This is the floor of a panning camera head, inside a fixed ring of 105 mm bore. From the pan axis (x forward, y left): a spindle has a 15.98 × 2.5 mm pilot and three M3 threads evenly round a 22 mm circle from 0°; a slip ring has three M2 screws evenly round the same circle from 60°. The pan motor has a 15 mm pilot at y 39 and M2 threads on a 16 mm square; its pinion meets a fixed gear and binds if the centres are 0.12 mm out. Two camera arms stand at y 25.5 and −30, each with M3 threads at x ±8 and 2 mm dowels at x ±13.5. Shell screws, M3, are at x and y ±34. A 2 mm stop pin stands at x 27. A 9 mm sensor fork passes down at x −27, its M2 screw 6.5 mm aside. The head weighs 0.65 kg; 50 a year.

Most of the work here is holding positions, so a flat 3 mm disc of 5052 aluminium is laser-cut and the holes that matter are finished afterwards. The disc is 103.4 mm in diameter, 0.8 mm clear of the ring all round.

The 16 and 15 mm seats are reamed in one jig, which holds the gear centres to about 0.06 mm, half of what would bind them.

For each arm, the front dowel has a 2.02 mm hole and the rear one a slot of the same width, free by 0.25 mm each way. The slot still keeps the arm straight but accepts errors in dowel spacing. Holes and slots are milled in one set-up, so the arms stand parallel. Their screws are countersunk from below.

The sensor's port is 9.3 mm long; its straight ends stop the fork turning on its single screw.

The part in build123d (millimetres):

```python
"""Platform. The dowels' holes and slots are cut in one set-up, which keeps the two arms parallel."""

import math
from build123d import *

SIDES = (-1, 1)  # the two signs, along x or y
CLEAR = {2: 2.4, 3: 3.4, 4: 4.5, 5: 5.5, 6: 6.6}  # clearance holes, ISO 273
SUNK = {3: 6.8, 6: 13.5}  # countersinks for ISO 10642
PILOT_PLAY = 0.02  # of a pilot in its reamed or bored hole
BASE_R = 57
WALL = 2.2
LIP_T = 1.5
SPINDLE_PCD = 22
SPINDLE_PILOT = (16, 2.5)
MODULE = 0.5
WHEEL_TEETH = 132
PINION_TEETH = 24
MESH = MODULE * (WHEEL_TEETH + PINION_TEETH) / 2
STOP_R = 27
STOP_D = 2
SKIRT_GAP = 0.8
LIP_R = BASE_R - WALL - SKIRT_GAP
PLATFORM_D = 2 * (LIP_R - LIP_T - SKIRT_GAP)
PLATFORM_T = 3
SHELL_SCREW = 34
ARM_Y = 22.5
MOTOR_ARM_Y = 27
ARM_T = 6
ARM_SCREW_X = 8
ARM_DOWEL = (2, 8)
ARM_DOWEL_X = 13.5
DOWEL_FLOAT = 0.25  # each arm's rear dowel stands in a slot, which holds it sideways and frees it by so much each way along the foot
SENSOR = (9, 5, 2)
SENSOR_SCREW = 6.5
SENSOR_PLAY = 0.3
SENSOR_PORT = (SENSOR[0] + SENSOR_PLAY, 7.5)  # its straight ends hold the fork on its flag's path, so a home sensor cannot turn on its one screw
PAN_MOTOR_PITCH = 16
PAN_MOTOR_PILOT = (15, 1.5)


def ring_of(radius, count, start=0):
    """Points spaced evenly round the origin."""
    return [(radius * math.cos(a), radius * math.sin(a)) for a in (math.radians(start + 360 * k / count) for k in range(count))]


def corners_of(size):
    return [(a * size[0] / 2, b * size[1] / 2) for a in SIDES for b in SIDES]


SPINDLE_SCREWS, SLIP_SCREWS = ring_of(SPINDLE_PCD / 2, 3), ring_of(SPINDLE_PCD / 2, 3, 60)
SHELL_SCREWS = [(a * SHELL_SCREW, b * SHELL_SCREW) for a in (1, -1) for b in SIDES]
ARM_SCREWS, ARM_DOWELS = ([(a * x, y) for y in (-MOTOR_ARM_Y - ARM_T / 2, ARM_Y + ARM_T / 2) for a in SIDES] for x in (ARM_SCREW_X, ARM_DOWEL_X))
DOWEL_SLOTS, DOWEL_HOLES = ARM_DOWELS[::2], ARM_DOWELS[1::2]
DOWEL_SEAT = ARM_DOWEL[0] + PILOT_PLAY
PAN_MOTOR_SCREWS = [(x, MESH + y) for x, y in corners_of((PAN_MOTOR_PITCH, PAN_MOTOR_PITCH))]
PLATFORM_SEATS = [((0, 0), SPINDLE_PILOT[0]), ((0, MESH), PAN_MOTOR_PILOT[0])]  # reamed in one jig: the gears' centres hold to 0.06, and they would bind at 0.12


def platform_outline():
    with BuildSketch() as outline:
        Circle(PLATFORM_D / 2)
        with Locations((-STOP_R, 0)):
            RectangleRounded(*SENSOR_PORT, 1.5, mode=Mode.SUBTRACT)
    return outline.sketch


def dowel_slots():
    with BuildSketch() as slots:
        with Locations(*DOWEL_SLOTS):
            SlotCenterToCenter(2 * DOWEL_FLOAT, DOWEL_SEAT)
    return slots.sketch


with BuildPart() as platform:
    extrude(platform_outline(), PLATFORM_T)
    extrude(dowel_slots(), PLATFORM_T, dir=(0, 0, 1), mode=Mode.SUBTRACT)
    for at, d in PLATFORM_SEATS:
        with Locations(at):
            Hole(d / 2)
    for points, d in ((SHELL_SCREWS + SPINDLE_SCREWS, CLEAR[3]), (PAN_MOTOR_SCREWS, CLEAR[2]), ([(STOP_R, 0)], STOP_D), ([(-STOP_R, SENSOR_SCREW), *SLIP_SCREWS], 2),
                      (DOWEL_HOLES, DOWEL_SEAT)):
        with Locations(*points):
            Hole(d / 2)
    with Locations(*[Location(p, (180, 0, 0)) for p in ARM_SCREWS]):
        CounterSinkHole(CLEAR[3] / 2, SUNK[3] / 2, PLATFORM_T, 90)

result = platform.part
```
